- Two thin plastic shells, a top and a belly, meet edge to edge along the side of a drone's pod. This part joins them from inside and keeps rain out.
- Both shells are ASA, 1.6 mm thick.
- Datum: the front end of the seam. The seam is straight in side view, and rises toward the rear by 3.5°; the frames stand upright. It lies 138 mm from the pod's centre plane at the front, and 134 mm from 330 mm aft onward.
- At the seam the top leans inward by 30° from upright at the front and 36° at the rear; the belly leans inward by 10° and 8°.
- Frames stop the part at 43 and 655 mm aft. A third frame, at 342 to 348, can be notched for it.
- -20 to 70 °C, sun on the shells.
- 30 a year.

Two edges 1.6 mm thick give almost no area for a butt joint, so the strip turns it into two lap joints. It reaches 10 mm above and 10 mm below the seam.

ASA is the shells' own material. It can be joined with solvent cement, and it grows with them in the heat, so the long bond isn't sheared.

The strip is thermoformed over the shape of the pod's inside, because the bend between top and belly changes along its length and a folded flat strip would not follow it. It is 0.8 mm thick, half a shell, since it only bridges the seam. Its outer face lies 0.15 mm inside the top and about 0.08 mm inside the belly, for the cement, and its bend sits 0.4 mm below the seam.

It is about 611 mm long, which leaves 1 mm to the frame at each end, measured at the seam. The ends are square to the sloping seam, so their nearest corners come within 0.4 mm of the frames.

The part in CadQuery (millimetres):

```python
"""Left chine strip.

The origin is on the pod's centre plane, 138 beside the front end of the seam (the chine); x points left, y aft along the seam, z up and square to it.
"""

import math
import cadquery as cq

BOND = 0.09  # half a bond line: each half stops this far short of its parting
GLUE = 0.15  # bond line between a skin and what it lies on
STRIP, STRIP_LAP = 0.8, 10  # joining strips, bonded across the inside of the shells' long seams: thickness, lap each side
FRAME = 6  # birch plywood
POD = [(-1745, 0, -177, -177, -177, 0.5), (-1700, 43, -174, -99, -195, 0.5), (-1600, 96, -165, -22, -217, 0.5), (-1450, 131, -141, 46, -228, 0.5),
       (-1300, 143, -116, 77, -230, 0.5), (-1150, 148, -98, 74, -230, 0.55), (-1000, 148, -86, 47, -230, 0.7), (-860, 144, -78, 15, -230, 0.9),
       (-730, 138, -71, 6, -230, 1), (-400, 134, -51, 21, -230, 1), (-45, 134, -29, 30, -230, 1), (190, 133, -25, 34, -228, 0.9),
       (335, 123, -22, 32, -198, 0.6), (500, 84, -20, 27, -126, 0.3), (600, 54, -20, 23, -79, 0.05), (665, 41, -20, 21, -61, 0)]
NOSE_Y = POD[0][0]
RADOME_Y = POD[8][0]
SADDLE_Y = POD[10][0]
RAKE = math.degrees(math.atan2(POD[10][2] - POD[8][2], SADDLE_Y - RADOME_Y))  # of the straight part of the chine
POD_SKIN = 1.6
FRAMES = {"Front bulkhead": -690, "Wing frame": -72}
FAR = 5000


def between(a, b, t):
    return a + (b - a) * t


def faired(xs, ys, x):
    """The value at x on a smooth curve through the points that never overshoots them."""
    rates = [(ys[k + 1] - ys[k]) / (xs[k + 1] - xs[k]) for k in range(len(xs) - 1)]
    slopes = [rates[0], *(2 * p * q / (p + q) if p * q > 0 else 0 for p, q in zip(rates, rates[1:])), rates[-1]]
    if not xs[0] < x < xs[-1]:
        k = 0 if x <= xs[0] else -1
        return ys[k] + slopes[k] * (x - xs[k])
    k = max(i for i in range(len(rates)) if xs[i] <= x)
    h = xs[k + 1] - xs[k]
    t = (x - xs[k]) / h
    return (1 + 2 * t) * (1 - t) ** 2 * ys[k] + t * (1 - t) ** 2 * h * slopes[k] + t * t * (3 - 2 * t) * ys[k + 1] + t * t * (t - 1) * h * slopes[k + 1]


def outline(*runs):
    """A wire through runs of points: each run is a spline; straight lines join the runs."""
    edges = []
    for run, following in zip(runs, runs[1:] + runs[:1]):
        edges.append(cq.Edge.makeSpline(run, parameters=list(range(len(run)))))
        edges.append(cq.Edge.makeLine(run[-1], following[0]))
    return cq.Wire.assembleEdges(edges)


def pod_row(y):
    """Half width, chine, top, bottom and sharpness at y; faired over the root of the distance, which rounds the nose."""
    steps = [math.sqrt(row[0] - NOSE_Y) for row in POD]
    row = [faired(steps, [r[k] for r in POD], math.sqrt(max(y - NOSE_Y, 0))) for k in range(1, 6)]
    if RADOME_Y <= y <= SADDLE_Y:
        row[1] = POD[8][2] + (y - RADOME_Y) * math.tan(math.radians(RAKE))
    return row


def pod_point(y, t, side, inset=0.0):
    """t runs from the chine (0) to the top or bottom (1)."""
    row, ahead = pod_row(y), pod_row(y + 0.05)
    rate = [(b - a) / 0.05 for a, b in zip(row, ahead)]
    k, end = (row[4], 2) if side > 0 else (0.6 * row[4], 3)
    lean = 0.2 * k * row[0] / ((0.552 + 0.07 * k) * abs(row[end] - row[1]))
    width = row[0] - inset * math.hypot(1, lean, rate[0] + side * lean * rate[1])
    crown = row[end] - side * inset * math.hypot(1, rate[end])
    across = (1 - t) ** 3 + 3 * t * (1 - t) ** 2 * (1 - 0.2 * k) + 3 * t * t * (1 - t) * (0.552 - 0.17 * k)
    up = 3 * t * (1 - t) ** 2 * (0.552 + 0.07 * k) + 3 * t * t * (1 - t) + t ** 3
    return cq.Vector(width * across, y, between(row[1] + side * BOND, crown, up))


def pod_quarter(y, side, inset=0.0):
    """Nine points from the left chine to the centre line, in a plane through the chine at y whose top leans forward by RAKE."""
    points, lean, chine = [], math.tan(math.radians(RAKE)), pod_row(y)[1]
    for k in range(9):
        p = pod_point(y, k / 8, side, inset)
        for _ in range(3):
            p = pod_point(y - (p.z - chine) * lean, k / 8, side, inset)
        points.append(cq.Vector(p.x, y - (p.z - chine) * lean, p.z))
    return points


def pod_arch(y, side, inset=0.0):
    quarter = pod_quarter(y, side, inset)
    return quarter + [cq.Vector(-p.x, p.y, p.z) for p in quarter[-2::-1]]


POD_FRAME = cq.Location((0, RADOME_Y, POD[8][2]), (1, 0, 0), RAKE)  # the formed pod skins are drawn along the straight chine
MIDDLE = [between(RADOME_Y + BOND, SADDLE_Y - BOND, k / 8) for k in range(9)]
CHINE_STRIP_Y = [(FRAMES[name] + way * (FRAME / 2 + 1) - RADOME_Y) / math.cos(math.radians(RAKE)) for name, way in (("Front bulkhead", 1), ("Wing frame", -1))]
CHINE_SEAT, CHINE_KNEE = POD_SKIN + GLUE, 0.4  # the chine strips lie this far under the top's outer surface, and bend this far below the seam; that brings them about 0.07 closer to the belly


def pod_room(inset):
    """The inside of pod top and belly, in their coordinates."""
    rake = math.radians(RAKE)
    down = cq.Vector(0, CHINE_KNEE * math.sin(rake), -CHINE_KNEE * math.cos(rake))
    sections = [outline(pod_arch(y, 1, inset), [p + down for p in pod_arch(y, -1, inset)[::-1]]) for y in MIDDLE]
    return cq.Workplane(obj=cq.Solid.makeLoft(sections).moved(POD_FRAME.inverse))


def make_chine_strip():
    """Pod top and belly lap on it."""
    y0, y1 = CHINE_STRIP_Y
    length = cq.Workplane(origin=(0, y0, -STRIP_LAP)).box(FAR, y1 - y0, 2 * STRIP_LAP, centered=False)
    return pod_room(CHINE_SEAT).intersect(length).cut(pod_room(CHINE_SEAT + STRIP))


result = make_chine_strip()
```
